Design the lower flange of a welded box girder for a 16 t rail cart.

- Two webs, 15 mm thick, stand on it, with their outer faces 140 mm apart. The corners are welded from outside.
- The webs' lower edges are level for 800 mm each side of the middle, then rise at 10 degrees toward both ends. The corner between is rounded to 80 mm.
- End plates stand 1,980 mm each side of the middle. They are welded on later and must not be held off by the flange.
- An axle of 130 mm diameter crosses below, 1,250 mm from the middle. Its centre lies 50 mm under the webs' level edge.
- Worst load: 49 kN m in the girder at mid-span, with about 380 mm between the flanges' middles.
- Painted after welding.
- 120 a year.

The flange has to follow the webs' edge without a joint where the pull is greatest, so it is one strip, laser cut and bent up twice on the brake. Two welded-on ramps would put a seam across the flange at each knee.

The strip is S355, 140 mm wide to match the webs' outer faces, and 20 mm thick. If it took the whole moment alone, the pull would be 49 kN m / 0.38 m = 129 kN, or 46 MPa over 2,800 mm².

The bends have an 80 mm inside radius, the same as the webs' corners, so the weld gap stays even. At the axle the ramp has risen 79 mm, which leaves 42 mm between the flange and the 130 mm bar.

Each ramp ends about 6 mm short of the end plate at its upper edge and 2.6 mm at its lower one. The end plate therefore seats on the webs.

The part in CadQuery (millimetres):

```python
"""Girder bottom. x runs along the girder from its middle; z = 0 is the underside of the level part, 20 mm below the webs' level edge."""

import math
import cadquery as cq

DECK_L = 4000
THICK = 20
PLATE = 12
LIP = 8  # the deck stands proud of its edge members
END_Y = DECK_L / 2 - LIP
INNER_Y = END_Y - PLATE
GIRDER_W = 140
GIRDER_BELLY, GIRDER_SLOPE, GIRDER_BEND = 800, 10, 80  # half the level length, rise to the ends, bend radius
GIRDER_SHORT = 6  # the bottom flange stops short of the end plates


def tan(degrees):
    return math.tan(math.radians(degrees))


def mirrored(half):
    """A closed outline from its right half."""
    return [*half, *[(-x, y) for x, y in reversed(half) if x]]


slope = math.radians(GIRDER_SLOPE)
GIRDER_RAMP = round((INNER_Y - GIRDER_SHORT - GIRDER_BELLY) / math.cos(slope))

along = cq.Vector(math.cos(slope), math.sin(slope))
down = cq.Vector(math.sin(slope), -math.cos(slope)) * THICK
knee, heel = (GIRDER_BELLY, THICK), (GIRDER_BELLY + THICK * tan(GIRDER_SLOPE / 2), 0)
tip = cq.Vector(*knee) + along * GIRDER_RAMP
toe = tip + down

flange = (
    cq.Workplane("XZ")
    .polyline(mirrored([heel, (toe.x, toe.y), (tip.x, tip.y), knee]))
    .close()
    .extrude(GIRDER_W / 2, both=True)
)
flange = flange.edges("|Y").edges(">>Z[1]").fillet(GIRDER_BEND)  # knees
flange = flange.edges("|Y").edges("<Z").fillet(GIRDER_BEND + THICK)  # heels

result = flange
```
